- With a controller computer open for repair, no bare mains terminal (100–240 V) may be in reach of a test finger. This part covers them in the rear corner.
- Datum (mm): x forward from the rear panel's inner face, y inward from the side wall's inner face, z up from the case's underside.
- Inlet, y 16, z 72: tabs x 23–31. Fuse holder, y 16, z 38: tabs x 29–35, lowest edge z 34.
- Wall: M4 earth studs, x 43, z 52/88; M3 studs for this part, x 84, z 38/88, which must also earth it.
- Supply cord: leaves forward by an M12 gland, y 11, z 63, 7 mm of it inside. Wires need 30 mm between fuse tabs and gland.
- Card cage: shuts the inner side up to x 12.
- Ribbon clamp on the inner side: 3.2 mm holes, x 61.5/68.5, z 76.
- Room: x to 91, y to 30.
- 0–50 °C; 150 a year.

The case wall already closes one side, so the guard is a box open toward it: a face, top, bottom and front end. It is 1 mm galvanised steel, laser cut and folded. Without paint, its foot earths it through the wall studs.

Its face is 64 mm long and starts at x 13, 1 mm from the card cage and 10 mm before the first tab. Between fuse tabs and gland it leaves 34 mm for the wires. It is 70 mm high, from z 28 to 98, which takes in both earth studs and keeps the lowest fuse tab 5 mm from the bottom.

Top and bottom end 0.5 mm short of the wall, so only the 14 mm foot seats on it. The gland's 12.3 mm hole is in the front end, and the face has two 3.2 mm holes for the ribbon clamp.

If top and bottom ended with the face, 13 mm would stay open toward the rear panel. A test finger is 12 mm thick, so it would get in, 10 mm from the first tab. So top and bottom each have a tongue 10 mm long, back to x 3, and 18 mm wide, from y 0.5 to 18.5. That leaves 3 mm toward the panel and 8.5 mm beside the card cage. Only the finger's tip fits there: rounded to 2 mm and widening at 37°, it sticks within 2 + (8.5 − 4) / (2 × tan 18.5°) = 8.7 mm, short of the first tab. The test finger must confirm that on the first guard.

A wider tongue would close more, but 18 mm leaves only 8.5 − 7 = 1.5 mm to spare when the guard is fitted square to the wall. The studs stand 7 mm out of the wall, so it is held 7 to 8 mm off while the tongues slide back behind the cage, and then the foot goes over the studs.

CAD program (build123d, mm):

```python
"""Mains guard. An earthed box over inlet, fuse holder and earth studs, open to the side wall; the supply's cord leaves by a gland in its end.

The origin is on the face's outer side, at its rear edge and half its height: x 13, y 28, z 63 in the brief.
Here x runs forward, y down and z toward the wall. GUARD_X, GUARD_Y, GLAND_Y and PRINTER_CLAMP_X count from
the case's middle, 199 mm from the rear panel's inner face and 83 mm from the side wall's.
"""

from build123d import *

WIDTH = 168
T, R = 1, 1  # sheet, inside radius of every bend
BEND = R + T
RELIEF = 1
SIDE_Y = WIDTH / 2
FLANGE_W = 14
M3_LOOSE = 3.6
CORNER_GAP = 0.5
WIDE_Z = 76
GUARD_X, GUARD_Y, GUARD_Z, GUARD_SIZE = -186, 55, 63, (64, 70)  # the cover over all mains terminals
GUARD_STUDS, GLAND_Y, GLAND_D = [(GUARD_SIZE[0] + 7, v) for v in (-25, 25)], 72, 12
GUARD_TONGUE = (10, 18)  # leaves 1.5 mm to pass the card cage, square to the wall, while the foot is clear of its studs
CLAMP_HOLE = 3.2
CLAMP_PEGS = (-3.5, 3.5)
PRINTER_CLAMP_X = -134
X, Y, Z = Vector(1, 0, 0), Vector(0, 1, 0), Vector(0, 0, 1)
CUT = Mode.SUBTRACT
SIDES = (-1, 1)


def area(u0, u1, v0, v1, mode=Mode.ADD):
    """A rectangle between limits, in the open sketch."""
    with Locations(((u0 + u1) / 2, (v0 + v1) / 2)):
        Rectangle(abs(u1 - u0), abs(v1 - v0), mode=mode)


def rod(d, z0, z1, places=((0, 0),), mode=Mode.ADD):
    """Upright cylinders between two heights, in the open part."""
    with Locations(*[(x, y, (z0 + z1) / 2) for x, y in places]):
        Cylinder(d / 2, abs(z1 - z0), mode=mode)


def rounds(d, places, mode=CUT):
    """Circles in the open sketch."""
    with Locations(*places):
        Circle(d / 2, mode=mode)


def flange(corner, toward, rise, length, height, t=T):
    """A square bend and its leg. The sheet runs toward the outer corner and turns to rise."""
    with BuildPart() as leg:
        with BuildSketch(Plane(corner, toward, toward.cross(rise))):
            with Locations((-R - t, R + t)):
                Circle(R + t)
                Circle(R, mode=CUT)
                Rectangle(R + t, R + t, align=(Align.MIN, Align.MAX), mode=Mode.INTERSECT)
            area(-t, 0, R + t, height)
        extrude(amount=length / 2, both=True)
    return leg.part


(length, height), depth = GUARD_SIZE, SIDE_Y - T - GUARD_Y
side, end = length - BEND - RELIEF, height - 2 * (BEND + RELIEF)
with BuildPart() as guard:
    with BuildSketch():
        area(0, side, BEND - height / 2, height / 2 - BEND)
        area(0, length - BEND, -end / 2, end / 2)
        rounds(CLAMP_HOLE, [(PRINTER_CLAMP_X - GUARD_X + u, GUARD_Z - WIDE_Z) for u in CLAMP_PEGS])
    extrude(amount=T)
    for s in SIDES:
        add(flange((side / 2, s * height / 2, 0), s * Y, Z, side, depth - CORNER_GAP))
    with BuildSketch(*[Plane.XZ.offset(y) for y in (-height / 2, height / 2 - T)]):  # tongues that keep a test finger out by the rear panel
        area(-GUARD_TONGUE[0], 0, depth - CORNER_GAP - GUARD_TONGUE[1], depth - CORNER_GAP)
    extrude(amount=T)
    add(flange((length, 0, 0), X, Z, end, depth - BEND))
    add(flange((length - T, 0, depth), Z, X, end, FLANGE_W))
    rod(M3_LOOSE, depth - T, depth, GUARD_STUDS, CUT)
    with Locations(Plane((length, 0, GLAND_Y - GUARD_Y), Y, X)):
        rod(GLAND_D + 0.3, -T, 0, mode=CUT)

result = guard.part
```
